This tube joins a gas cabinet's roof to the building's exhaust and houses a damper. It passes 70 to 360 m3/h of room air that may carry traces of corrosive gas.

- Both ends take flanges with a bore of 100.2, 4 thick. Over the flanges it may be up to 180 high.
- Damper: a round blade of 91 that turns from level to upright on a horizontal shaft, front to back. The shaft runs in two plastic bushes that snap into the wall from outside. Each has a neck of 14 diameter and about 2.6 long, between a collar and a barb.
- Two pressure taps on the right side, one on each side of the damper. Each has a 7.9 spigot and a 14 body.

The suction is a few hundred pascals at most. One for each cabinet, 200 a year.

A 96 mm bore gives 2.7 m/s at 70 m3/h and 13.8 m/s at 360 m3/h, which is still common in exhaust ducts, so stock 100 x 2 welded tube suits both the flow and the flanges. I choose 304 because traces of process gas would attack plain steel wherever a coat is damaged. It is sawn, drilled and tumbled, then passivated after the flanges are on.

The 2 mm wall also suits the bushes: their barbs snap in behind it. Their two 14 mm holes lie opposite each other at half height.

The length is 162 mm. The upright blade reaches 45.5 mm each way from the shaft, so it stays 35 mm inside both ends and never meets the duct. The taps' 8 mm holes lie 41 mm above and below the shaft, about halfway to the ends. That leaves their bodies clear of the flanges. The tube's own long weld is placed 12 degrees from the taps, so no hole is drilled through it.

The part in OpenSCAD (millimetres):

```openscad
// Collar tube.

$fn = 96;

COLLAR_D = 100;
COLLAR_WALL = 2;
COLLAR_H = 162;
COLLAR_SEAM = [0.2, 1.5];  // the tube's long weld, just behind the taps: depth and width
COLLAR_SEAM_ANGLE = 12;
FLANGE_T = 4;
COLLAR_BORE = COLLAR_D - 2 * COLLAR_WALL;
TAP_OFF = 41;
TAP_SPIGOT = 8;
BUSH_D = 14;
eps = 0.01;

module ring(outside, bore, low, high) {
    translate([0, 0, low])
        linear_extrude(high - low)
            difference() {
                circle(d = outside, $fn = 360);
                circle(d = bore, $fn = 360);
            }
}

module tube() {
    difference() {
        ring(COLLAR_D, COLLAR_BORE, -COLLAR_H / 2, COLLAR_H / 2);

        rotate([0, 0, COLLAR_SEAM_ANGLE])
            translate([COLLAR_D / 2 - COLLAR_SEAM[0], -COLLAR_SEAM[1] / 2, -COLLAR_H / 2 + FLANGE_T])
                cube([COLLAR_SEAM[0] + eps, COLLAR_SEAM[1], COLLAR_H - 2 * FLANGE_T]);

        rotate([90, 0, 0])
            cylinder(d = BUSH_D, h = 2 * COLLAR_D, center = true);

        for (way = [-1, 1])
            translate([0, 0, way * TAP_OFF])
                rotate([0, 90, 0])
                    cylinder(d = TAP_SPIGOT, h = COLLAR_D);
    }
}

tube();
```
